Spilt drinks run down the back of a restaurant robot and must not enter its service hatch, which is opened for every battery change. Measured from the hatch's centre, the body has an opening 180 × 416 mm in a flat, recessed floor of 222 × 458, and the lid is a 1.2 mm steel sheet, 216 × 452 with 8 mm corners. Twelve M4 screws, five down each long side at ±99 and 108.5 apart, and one in the middle of each short side at ±217, pull the lid down on round brass heads, 8 mm across, that stand 2 mm above the floor; 600 seals are needed a year.

The brass heads fix the gap at 2 mm, so the seal only has to be thicker than that. Closed-cell foam 3 mm thick is squeezed by a third. It then follows an uneven moulded floor, without pushing a thin lid out between its screws as a hard rubber would.

The outline matches the lid, 216 × 452 with 8 mm corners, so no foam shows. The inside is 182 × 418, just clear of the body's opening, so the battery doesn't drag on it. That leaves a band 17 mm wide.

Twelve 8 mm holes fit round the brass heads, with 5 mm of foam outside them and 4 inside, so the seal runs unbroken past every screw. The heads also place the gasket as it is stuck down.

One closed ring has no joints to leak, and a steel-rule die cuts it in a single stroke.

The model, in CadQuery:

```python
"""Hatch gasket."""

import cadquery as cq

HATCH = (216, 452)
HATCH_PITCH = (198, 434)
HATCH_CORNER = 8
HATCH_ROWS = 5
GASKET_OPENING = ((182, 418), 10)
HATCH_GASKET = (3, 2)
INSERT_HEAD = 8  # the hatch is screwed down on its inserts' heads, which set the squeeze
HATCH_SCREWS = [(s * HATCH_PITCH[0] / 2, (k / (HATCH_ROWS - 1) - 0.5) * HATCH_PITCH[1]) for s in (1, 0, -1) for k in range(HATCH_ROWS)
                if s or k in (0, HATCH_ROWS - 1)]


opening = (
    cq.Workplane("XY")
    .rect(*GASKET_OPENING[0])
    .extrude(HATCH_GASKET[0])
    .edges("|Z")
    .fillet(GASKET_OPENING[1])
)

gasket = (
    cq.Workplane("XY")
    .rect(*HATCH)
    .extrude(HATCH_GASKET[0])
    .edges("|Z")
    .fillet(HATCH_CORNER)
    .faces(">Z")
    .workplane(origin=(0, 0, 0))
    .pushPoints(HATCH_SCREWS)
    .hole(INSERT_HEAD)
    .cut(opening)
)

result = gasket
```
